- Job: carry the drive from a motor pinion to the wheel axle of a pipe welding carriage.
- Pinion: 18 teeth. Axle gear: 36 teeth. Both module 1, 20°, on parallel axes 73.6 mm apart.
- It turns on a fixed 8 mm pin, in a wrapped PTFE-lined bush 10 mm outside and 6 mm long. The pin can be placed wherever this part needs it.
- The gear space is 8.5 mm deep between two flat walls.
- Load: 444 N at each mesh in steady running, 667 N for short times, in both directions, at up to 6 rpm.
- Closed case, outdoor site work.
- 60 a year.

The wheel has to bridge 73.6 mm. With N teeth the two centre distances add up to (18 + N)/2 + (36 + N)/2, so 47 teeth is the least that reaches. I take 48, which gives 75 mm and puts the pin slightly off the straight line.

The teeth are 7.5 mm wide, leaving 1 mm of side play in all. Each tooth is bent both ways, once by each neighbour: 667 / (7.5 × 0.4) = 222 MPa at the peak. That asks for 42CrMo4.

The blank is turned 50 mm across, bored 10 mm for the pressed bush, then hobbed. The two tooth loads nearly add, so the bush sees up to 1,400 / (8 × 6) = 29 MPa, which a PTFE-lined bush stands at 6 rpm. The body stays a plain disc.

The part in CadQuery (millimetres):

```python
"""Travel idler."""

from math import acos, cos, degrees, pi, radians, sin, tan
import cadquery as cq

TRAVEL_TEETH = (18, 48, 36)  # motor, idler, axle
GEAR_FACE = 7.5
IDLER_BUSH = (8, 10, 6)
BACKLASH = 0.08
EDGE = 0.3  # chamfer on the tooth tips and bore mouths


def polar(r, angle):
    return r * cos(radians(angle)), r * sin(radians(angle))


def involute_teeth(module, count):
    """The outline of a 20 degree spur gear with one tooth on +x."""
    pitch, alpha = module * count / 2, radians(20)
    base, tip, root = pitch * cos(alpha), pitch + module, pitch - 1.25 * module

    def half(r):
        phi = acos(base / r)
        return degrees((pi * module - BACKLASH) / (4 * pitch) + tan(alpha) - alpha - tan(phi) + phi)

    # the root circle lies outside the base circle, so the flanks start on it
    middle = (2 * root + tip) / 3 + 0.2 * module
    foot = half(root)
    outline = cq.Workplane("XY").moveTo(*polar(root, -foot))
    for k in range(count):
        mid = 360 * k / count
        outline = (
            outline
            .threePointArc(polar(middle, mid - half(middle)), polar(tip, mid - half(tip)))
            .threePointArc(polar(tip, mid), polar(tip, mid + half(tip)))
            .threePointArc(polar(middle, mid + half(middle)), polar(root, mid + foot))
            .threePointArc(polar(root, mid + 180 / count), polar(root, mid + 360 / count - foot))
        )
    return outline.close()


def gear_blank(module, count):
    return module * (count + 2)


def make_travel_idler():
    tip, bore = gear_blank(1, TRAVEL_TEETH[1]) / 2, IDLER_BUSH[1] / 2
    # the outer cones run on past the tooth tips and meet at mid-face
    blank = (
        cq.Workplane("XZ")
        .polyline([
            (tip - EDGE, 0),
            (tip - EDGE + GEAR_FACE / 2, GEAR_FACE / 2),
            (tip - EDGE, GEAR_FACE),
            (bore + EDGE, GEAR_FACE),
            (bore, GEAR_FACE - EDGE),
            (bore, EDGE),
            (bore + EDGE, 0),
        ])
        .close()
        .revolve(360, (0, 0, 0), (0, 1, 0))
    )
    return involute_teeth(1, TRAVEL_TEETH[1]).extrude(GEAR_FACE).intersect(blank)


result = make_travel_idler()
```
